This cover closes the inner face of a hair straightener's lower handle, from the heated head to the hinge; 300,000 are needed a year. Measured ahead of the pivot and below the plane where the arms meet, it joins these neighbours: the 185 °C plate, ending at 122 mm; two tray ledges, ending at 122.2 mm, undersides 6.1 mm down, 16.1 to 22.7 mm either side of centre; a sprung plate carrier's tab, 8 mm wide, 119.6 to 122.1 mm ahead, to be held 7.6 mm down; a light ring of 14.4 mm at 86 mm; a beeper at 59.5 mm; and a boss for a 2.2 mm screw at 6 mm, its top 9.0 mm down. The shell's rim carries a lip 1 mm high and thick, 1.6 mm in from the outside, and at the pivot the cover must close the front of the hinge between cheeks 9.8 mm either side of centre and keep a 13 mm spring coil near the axis during assembly, together with a rib of the shell 7.1 mm below the axis and a rib of the tail's cover 7.25 mm behind it.

The front edge stands about half a millimetre from a plate at 185 °C, so the cover is injection moulded in PPS with 40% glass, with a 1.6 mm skin.

Two toes, 1.5 mm thick, reach 2.4 mm under the tray's ledges without play. They hold the front down, so one screw at the hinge end is enough, on a tab 1.4 mm thick. The mould's gate lies on the end of a toe, out of sight. The front wall's lower edge lies 7.6 mm down and stops the carrier's tab.

A rebate clears the shell's lip by 0.15 mm on its outer side and lines up the long sides. The ring's opening is 14.7 mm, for the same gap all round. Twelve holes of 1.5 and 1.2 mm let the beeper out.

At the pivot a rounded hood closes the hinge. Two ribs inside it stop 7.25 mm from the axis, 0.75 mm off the coil. They stop it only in front; with the shell's rib below and the tail cover's rib behind, the spring stays roughly centred until the pivot goes in.

CAD program (CadQuery, mm):

```python
"""Lower cover."""

import math
import cadquery as cq

TIP, TAIL, TIP_ROUND, TAIL_ROUND, END_POWER = -226.5, 34.5, 18, 20, 2.8
HALF_WIDTH = [(TIP, 25.8), (-125, 25.8), (-114, 24.6), (-105, 20.9), (-98, 17.8), (-90, 16.2), (-78, 15.6), (-35, 15.6), (0, 16.3), (TAIL, 16.3)]
RIM = [(TIP, -12.4), (-217, -8.2), (-208, -6), (-196, -5.5), (-125, -5.7), (-85, -6.6), (-50, -9), (-15, -12.5), (0, -13.2), (20, -12.2), (28, -12.7), (TAIL, -14)]
FACE = [(TIP, -11.8), (-220, -5.4), (-215, -1.7), (-212, -1.1), (-205, -2.6), (-127, -2.6), (-121, -1),
        (-114.5, -2.6), (-100, -2.5), (8, -2.5), (16, -2.8), (24, -5.2), (30, -8.6), (TAIL, -12.8)]
SHOULDER = [(TIP, 9), (-220, 7), (-212, 3.5), (-120, 3.5), (-95, 5), (-50, 8), (-15, 9), (TAIL, 8)]  # width of the face's rounded edge
SIDE_LEAN = 0.12
SEAM = [(-121.6, 21.4), (-120, 22.3), (-117.5, 22.7), (-114.5, 23.6), (-113, 28)]  # between plate surround and handle cover
GAP = 0.15  # in seams
SKIN = 1.6
DRAFT = 0.7
LAP_X, LAP_INSET, LAP_T, LAP_H = (-205, -14), 1.6, 1, 1  # a lip on the shell's rim stands in a rebate of surround and cover
CLEAR = 2.5
PLATE_X = -167
PLATE_L = 90
PLATE_W = 42
PLATE_REAR = PLATE_X + PLATE_L / 2
CARRIER_TOP = -7.6
TRAY_T = 1.3
LEDGE_Z = -4.8
TOE_Y, TOE_L, TOE_TOP = (16.6, 20.4), 3, LEDGE_Z - TRAY_T  # the handle cover's toes bear under the tray's ledges
CAP_Y = 17.5
DRUM_R, NOTCH_R = 11.3, 11.7  # the drum, and the notch for it in the lower cover
HOOD_X, HOOD_Y, HOOD_TOP = 8.6, 9.55, 5.5  # closes the drum in front
OUTER_CHEEK = (9.8, 12)
CRADLE_R = 7.1
HOOD_RIBS = [(-3.2, -2.3), (2.3, 3.2)]
TAB_X, TAB_HALF, TAB_TOP, TAB_T = 6, 2.3, -7.6, 1.4  # the cover's screw tab inside the drum
BUTTON_X = -86
RING_D = 14.4
BUTTON_Z = -2.5
SOUND_X, SOUND_HOLES = -59.5, [(2.4, 1.5), (4.6, 1.2)]  # radius of each ring of six, hole
DEEP = -25
SIDES = (-1, 1)
TAPER = math.tan(math.radians(DRAFT))


def line(points, x):
    """The value at x of a smooth curve that passes through the points and never overshoots them."""
    rates = [(v1 - v0) / (x1 - x0) for (x0, v0), (x1, v1) in zip(points, points[1:])]
    slopes = [rates[0], *(2 * p * q / (p + q) if p * q > 0 else 0 for p, q in zip(rates, rates[1:])), rates[-1]]
    k = min(max(sum(p[0] <= x for p in points), 1), len(rates))
    (x0, v0), (x1, v1) = points[k - 1 : k + 1]
    t = (x - x0) / (x1 - x0)
    return v0 + (v1 - v0) * t * t * (3 - 2 * t) + (x1 - x0) * t * (1 - t) * (slopes[k - 1] * (1 - t) - slopes[k] * t)


def steep(points, x):
    """How much thicker a wall measures across the arm where this line slopes."""
    return math.hypot(1, (line(points, x + 2) - line(points, x - 2)) / 4)


def half_width(x, inset=0):
    end = max((TIP + TIP_ROUND - x) / (TIP_ROUND - inset), (x - TAIL + TAIL_ROUND) / (TAIL_ROUND - inset), 0)
    return (line(HALF_WIDTH, x) - inset * steep(HALF_WIDTH, x)) * (1 - end**END_POWER) ** (1 / END_POWER)


def stations(inset=0, count=90):
    """Places along the arm at even steps of its outline, and closer at both ends."""
    first, last = TIP + inset + 0.3, TAIL - inset - 0.15
    fine = [first + (last - first) * (1 - math.cos(k * math.pi / 4000)) / 2 for k in range(4001)]
    halves = [half_width(x, inset) for x in fine]
    run = [0]
    for k in range(1, len(fine)):
        run.append(run[-1] + math.hypot(fine[k] - fine[k - 1], halves[k] - halves[k - 1]))
    steps = (0, 0.1, 0.4, *range(1, count), count - 0.4, count - 0.1, count)
    return [fine[sum(r <= run[-1] * k / count + 1e-6 for r in run) - 1] for k in steps]


def face(inset=0, drop=0):
    """The body of an arm's inner face, from the rim up; inset from its skin, and carried on below the rim by drop."""
    sections = []
    for x in stations(inset):
        half, top = half_width(x, inset), line(FACE, x) - inset * steep(FACE, x)
        rim = min(line(RIM, x) - inset / 3, top - 0.6)
        high, wide = top - rim, min(line(SHOULDER, x) - inset / 2, 0.7 * half)
        shoulder = [(half, rim), (half - SIDE_LEAN * min(high, half), rim + 0.6 * high), (half - wide / 2, top), (half - wide, top)]
        left, right = ([cq.Vector(x, s * y, z) for y, z in shoulder] for s in SIDES)
        skirt = [cq.Vector(x, s * (half + drop * TAPER), rim - drop) for s in (1, -1) if drop]
        base = [right[0], *skirt, left[0]]
        sections.append(cq.Wire.assembleEdges([
            cq.Edge.makeBezier(left),
            cq.Edge.makeLine(left[-1], right[-1]),
            cq.Edge.makeBezier(right[::-1]),
            *(cq.Edge.makeLine(a, b) for a, b in zip(base, base[1:])),
        ]))
    return cq.Workplane(obj=cq.Solid.makeLoft(sections))


def rib(xs, ys, tip, root):
    """A drafted block: it spans xs and ys at the height tip, and widens toward root."""
    (x0, x1), (y0, y1) = sorted(xs), sorted(ys)
    grow = 2 * abs(root - tip) * TAPER
    return (
        cq.Workplane("XY", origin=((x0 + x1) / 2, (y0 + y1) / 2, tip))
        .rect(x1 - x0, y1 - y0)
        .workplane(offset=root - tip)
        .rect(x1 - x0 + grow, y1 - y0 + grow)
        .loft(ruled=True)
    )


def lap(side, play=0):
    """The lip along one side of a shell's rim, rooted in its wall; with play, the rebate that it stands in."""
    first, last = LAP_X[0] - 3 * play, LAP_X[1] + 3 * play
    out, inner, top = LAP_INSET - play, LAP_INSET + LAP_T + 10 * play, LAP_H + play
    outline = [(out, -0.4), (out + 0.1, top), (inner, top), (inner + 0.05, -3.2)]
    places = [first + (last - first) * k / 48 for k in range(49)]
    sections = [
        cq.Wire.makePolygon([cq.Vector(x, side * half_width(x, inset), line(RIM, x) + z) for inset, z in outline], close=True)
        for x in places
    ]
    return cq.Workplane(obj=cq.Solid.makeLoft(sections))


def handle_zone():
    """All that lies between the seam to the plate surround and the pivot."""
    seam = [(x + GAP, y - GAP) for x, y in SEAM]
    side = [*seam, (-GAP / 2, seam[-1][1])]
    outline = side + [(x, -y) for x, y in side[::-1]]
    return cq.Workplane("XY", origin=(0, 0, DEEP)).polyline(outline).close().extrude(-2 * DEEP)


def skin(zone):
    """A length of the arm's inner face, hollow."""
    part = face().cut(face(SKIN, 2)).intersect(zone)
    for s in SIDES:
        part = part.cut(lap(s, GAP))
    return part


def hinge_cut():
    """What the cover leaves free for the hinge."""
    cut = rib((-HOOD_X, HOOD_X), (-OUTER_CHEEK[1], OUTER_CHEEK[1]), TAB_TOP, -DEEP / 2)
    for s in SIDES:
        cut = cut.union(rib((-NOTCH_R, NOTCH_R), (s * (HOOD_Y + 0.3), s * (OUTER_CHEEK[1] + 0.4)), -NOTCH_R - 1, -DEEP / 2))
    for s in SIDES:
        cut = cut.union(cq.Workplane("XZ").workplane(offset=s * OUTER_CHEEK[1]).circle(NOTCH_R).extrude(s * (20 - OUTER_CHEEK[1])))
    return cut


def screw_tab():
    """The tab by which the cover is screwed down inside the drum."""
    return rib((-TAB_X + 2.5, -HOOD_X - SKIN), (-TAB_HALF, TAB_HALF), TAB_TOP - TAB_T, BUTTON_Z - SKIN / 2)


def hood():
    """Round about the pivot above it, drafted below it and on both sides."""
    half = HOOD_Y - HOOD_TOP * TAPER
    return (
        cq.Workplane("XZ")
        .moveTo(-DRUM_R, 0)
        .threePointArc((0, DRUM_R), (DRUM_R, 0))
        .lineTo(DRUM_R - DEEP * TAPER, DEEP)
        .lineTo(DEEP * TAPER - DRUM_R, DEEP)
        .close()
        .extrude(CAP_Y, both=True)
        .intersect(rib((-2 * DRUM_R, 2 * DRUM_R), (-half, half), HOOD_TOP, DEEP - 1))
        .intersect(
            cq.Workplane("XY")
            .box(20, 80, 50, centered=(False, True, False))
            .translate((1 - HOOD_X - 20, 0, BUTTON_Z - SKIN - 0.6))
        )
    )


def plate_gap(reach=10):
    """The room ahead of the handle cover's front wall, down to its toes."""
    return rib((PLATE_REAR - reach, SEAM[0][0] + 0.1), (-PLATE_W / 2, PLATE_W / 2), TOE_TOP, 2)


def front_wall():
    front = SEAM[0][0]
    # its lower edge holds the carrier's rear tab down
    wall = rib((front - 0.1, front + 1.5), (-TOE_Y[1], TOE_Y[1]), CARRIER_TOP, 0)
    for s in SIDES:
        wall = wall.union(rib((front - TOE_L, front + 1), [s * y for y in (TOE_Y[0], TOE_Y[1] - 0.3)], CARRIER_TOP, LEDGE_Z))
    return wall.intersect(face(SKIN / 2, 12)).cut(plate_gap())


def make_lower_cover():
    screw_hole = cq.Solid.makeCone(CLEAR / 2, CLEAR / 2 + 3 * TAPER, 3, cq.Vector(-TAB_X, 0, TAB_TOP - 2), cq.Vector(0, 0, 1))
    cover = (
        skin(handle_zone())
        .union(front_wall())
        .union(screw_tab())
        .union(hood())
        .cut(hinge_cut())
        .cut(screw_hole)
    )
    for ys in HOOD_RIBS:
        cover = cover.union(rib((-CRADLE_R - 0.15, -HOOD_X - 0.4), ys, 2, BUTTON_Z - SKIN - 0.4))

    depth = BUTTON_Z - 2 * SKIN
    cover = cover.cut(cq.Workplane("XY", origin=(BUTTON_X, 0, 0)).circle(RING_D / 2 + GAP).extrude(depth))
    for radius, hole in SOUND_HOLES:
        cover = cover.cut(cq.Workplane("XY", origin=(SOUND_X, 0, 0)).polarArray(radius, 0, 360, 6).circle(hole / 2).extrude(depth))
    return cover


result = make_lower_cover()
```
